- Job: hold the supply cable of a pool robot, so that a pull never reaches the plug behind it.
- Cable: 12 mm soft sheath, lying half sunk in a saddle. Its axis is in the saddle's flat top face.
- The saddle grips from below with two ribs, each 2.5 mm thick and 8 mm apart between centres, grooved to 10.8 mm diameter.
- Two 4.2 mm thread-forming screws enter the saddle 13 mm to each side of the cable's axis.
- The owner may haul the robot in by the cable: 190 N along it.
- Chlorinated water to 35 °C.
- 12,000 a year.

A smooth half shell would spread its force over the whole sheath. Two narrow jaws press deeper, so the clamp repeats the saddle's ribs: 2.5 mm thick, exactly above them, with a pocket between. The 10.8 mm bore squeezes the 12 mm cable by a tenth.

Glass-filled nylon, injection moulded, keeps the bridge stiff at a small size. The piece is 36 mm across the cable and 10.5 mm along it. The ears are 3.5 mm thick, and 3.3 mm of plastic stands over the bore.

Even if the clamp took the full 190 N, each screw would see 95 N of shear. Whether the sheath slips first is to be tested. Bore and pocket open downward, so the mould needs no side core.

The part in CadQuery (millimetres):

```python
"""Cable clamp. Z is 0 on the saddle. Two jaws squeeze the cable's sheath by a tenth."""

from math import radians, tan
import cadquery as cq

THIN = 2.5
CLAMP = (10.5, 36)
CLAMP_BORE = 10.8
CLAMP_SCREW_Y = 13
CLAMP_EAR_T = 3.5
CABLE_D = 12


def lean(height, draft):
    return abs(height) * tan(radians(draft))


def oblong(width, length, radius, inset=0):
    return (
        cq.Sketch()
        .rect(width - 2 * inset, length - 2 * inset)
        .vertices()
        .fillet(max(radius - inset, 0.3))
    )


def taper(width, length, radius, z0, z1, draft):
    """A drafted extrusion of an oblong, which has its size at z0 and narrows towards z1."""
    start = oblong(width, length, radius)
    end = oblong(width, length, radius, lean(z1 - z0, draft))
    return (
        cq.Workplane("XY", origin=(0, 0, z0))
        .placeSketch(start, end.moved(cq.Location(cq.Vector(0, 0, z1 - z0))))
        .loft(ruled=True)
    )


ears = taper(*CLAMP, 2, 0, CLAMP_EAR_T, draft=1)
bridge = taper(CLAMP[0] - 0.4, 2 * CLAMP_SCREW_Y - 8.8, 1.5, CLAMP_EAR_T, CABLE_D / 2 + 2.7, draft=1)
pocket = taper(CLAMP[0] - 2 * THIN, CABLE_D + 0.6, 0.5, 0, CABLE_D / 2 + 0.3, draft=1)
bore = cq.Workplane("YZ").circle(CLAMP_BORE / 2).extrude(CLAMP[0], both=True)
screws = (
    cq.Workplane("XY")
    .pushPoints([(0, s * CLAMP_SCREW_Y) for s in (-1, 1)])
    .circle(4.6 / 2)
    .extrude(CLAMP_EAR_T, taper=1)
)

clamp = ears.union(bridge).faces(">Z").edges().fillet(1)
clamp = clamp.cut(pocket).cut(bore).cut(screws)

result = clamp
```
